- Joins a motor's turning face to the next link of a camera stabiliser.
- Datum: motor axis, z = 0 on the rotor's face, z outward.
- Rotor: 27.5 mm across, with a pilot 7.9 mm across and 2.3 mm high, and three M2 threads on a 12 mm circle. M2×5 screws may enter 3 mm.
- Next link: a plate 4 mm thick and 24 mm wide stands on end at z = 2, between x = 19 and 23. It has M2 threads at y = ±8, tapped 4.8 mm deep, for M2×8 screws from the motor's side.
- A fixed ring, 37 mm across, lies at z = -4.5. Screw heads rise 1.3 mm from it.
- Load: 20 N along x, acting at z = 35.5.
- 6,000 a year; dry outdoor air.

Two thicknesses are wanted. The rotor screws need a 2 mm plate to enter 3 mm. The M2×8 screws need 4 mm under the next link, or they would reach the bottom of its threads. So I rout 4 mm 6061 plate from the motor side in one set-up, sinking a round recess of 29.5 mm that leaves a 2 mm disc and a 4 mm foot.

The foot's underside is then 2.5 mm above the fixed ring, and passes the ring's screw heads by 1.2 mm. An 8 mm hole fits the pilot.

The disc is 26 mm across, with a 19 mm neck that flares to the 24 mm foot. Two 3.6 mm slots lighten the neck. This is the highly stressed place: 20 × 34.5 = 690 N·mm on 11.8 × 2 mm gives 88 MPa, about a third of yield.

CAD program (build123d, mm):

```python
"""Rotor plate. A disc on the rotor's face at z = 0, with a thick foot that carries the next link."""

import math
from build123d import *

RING_BORE = 29.5
ARM_T = 4
NECK_W = 19
FOOT_W = 24
SLOT_W = 3.6
SLOT_PITCH = 7.6
FOOT_PITCH = 16
DISC_D, DISC_T, REACH = 26, 2, 19  # reach: axis to the near face of the next link
DISC_FLARE, DISC_SLOT, DISC_R = (12.5, 17.5), (6, 17), 3
ROTOR_PCD = 12
BOSS_D = 8
M2 = (2, 0.4, 2.2, 0)
DOWN = (Align.CENTER, Align.CENTER, Align.MAX)


def polar(r, angle):
    return r * math.cos(math.radians(angle)), r * math.sin(math.radians(angle))


ROTOR_HOLES = [polar(ROTOR_PCD / 2, a) for a in (0, 120, 240)]
FOOT_HOLES = (-FOOT_PITCH / 2, FOOT_PITCH / 2)


def corners(sketch, x, within=0.01):
    return [v for v in sketch.vertices() if abs(v.X - x) < within]


side = [(0, NECK_W / 2), (DISC_FLARE[0], NECK_W / 2), (DISC_FLARE[1], FOOT_W / 2), (REACH + ARM_T, FOOT_W / 2)]
with BuildPart() as plate:
    with BuildSketch(Plane.XY.offset(DISC_T)) as plan:
        Polygon(*[(x, -y) for x, y in side], *side[::-1], align=None)
        Circle(DISC_D / 2)
        fillet(corners(plan, math.sqrt(DISC_D ** 2 - NECK_W ** 2) / 2) + corners(plan, DISC_FLARE[0]) + corners(plan, DISC_FLARE[1]), DISC_R)
        with Locations(*[(sum(DISC_SLOT) / 2, y) for y in (-SLOT_PITCH / 2, SLOT_PITCH / 2)]):
            SlotOverall(DISC_SLOT[1] - DISC_SLOT[0], SLOT_W, mode=Mode.SUBTRACT)
    extrude(amount=-ARM_T)
    Cylinder(RING_BORE / 2, ARM_T, align=DOWN, mode=Mode.SUBTRACT)
    Hole(BOSS_D / 2)
    with Locations(*ROTOR_HOLES, *[(REACH + ARM_T / 2, y) for y in FOOT_HOLES]):
        Hole(M2[2] / 2)

result = plate.part
```
